Two of these let a hose drum turn on a fixed steel tube, so we need 6,000 a year. The tube is 42 mm across before paint, which adds up to 0.1 mm a side.

Each sits in the drum's 1.2 mm steel side wall, in a 48.2 mm hole with a notch 3.4 mm wide that reaches radius 27. It must turn with the wall. Taking the wall's outer face as datum, a fixed stainless washer, 60 mm outside, faces it 3.5 mm away. A spring presses drum and washer together with about 100 N, and the rubbing should brake the drum by roughly 1 Nm.

Worst radial load is 330 N, when someone shoves the crank. Rain and grit get in, and nobody will oil it.

It has to rub on paint and on stainless without oil, in the wet. Acetal does that and moulds well, and 6,000 a year justifies a mould.

The body is 48 mm outside and reaches 16 mm into the drum. Its bore is 42.6 mm at the tightest, which leaves 0.4 mm over a fully painted tube. The 330 N load over 42.6 x 16 mm is only 0.5 MPa.

A collar, 60 mm across and 3.5 thick, lies against the wall and rubs on the washer. Its bore flares to 49 mm at the face, which keeps the plastic evenly thick and puts the rubbing at about 27 mm radius. With friction near 0.2, 100 N gives about 0.5 Nm per sleeve, so the pair brakes with about 1 Nm.

A key 3 mm wide drops into the wall's notch, so the sleeve can't spin in the thin sheet. Bore, body and key taper slightly to leave the mould.

The model, in CadQuery:

```python
"""Sleeve."""

import math

import cadquery as cq

ARM_D = 42
SLEEVE_D, SLEEVE_L, SLEEVE_PLAY, SLEEVE_COLLAR, SLEEVE_KEY = 48, 16, 0.6, 3.5, (3, 2.5)
THRUST_D = 60


def turned(outline):
    """A round piece from its (radius, z) outline."""
    return cq.Workplane("XZ").polyline(outline).close().revolve(360, (0, 0), (0, 1))


bore = (ARM_D + SLEEVE_PLAY) / 2
sleeve = turned([(bore + 0.15, 0), (SLEEVE_D / 2 + 0.5, SLEEVE_COLLAR), (THRUST_D / 2, SLEEVE_COLLAR), (THRUST_D / 2 - 0.1, 0), (SLEEVE_D / 2, 0),
                 (SLEEVE_D / 2 - 0.3, -SLEEVE_L), (bore, -SLEEVE_L)])

# the key narrows by 2 degrees a side over its 3 mm depth
draft = 2 * 3 * math.tan(math.radians(2))
key = (
    cq.Workplane("XY", origin=(SLEEVE_D / 2 + SLEEVE_KEY[1] / 2 - 0.5, 0, 0))
    .rect(SLEEVE_KEY[1] + 1, SLEEVE_KEY[0])
    .workplane(offset=-3)
    .rect(SLEEVE_KEY[1] + 1 - draft, SLEEVE_KEY[0] - draft)
    .loft(ruled=True)
)

result = sleeve.union(key)
```
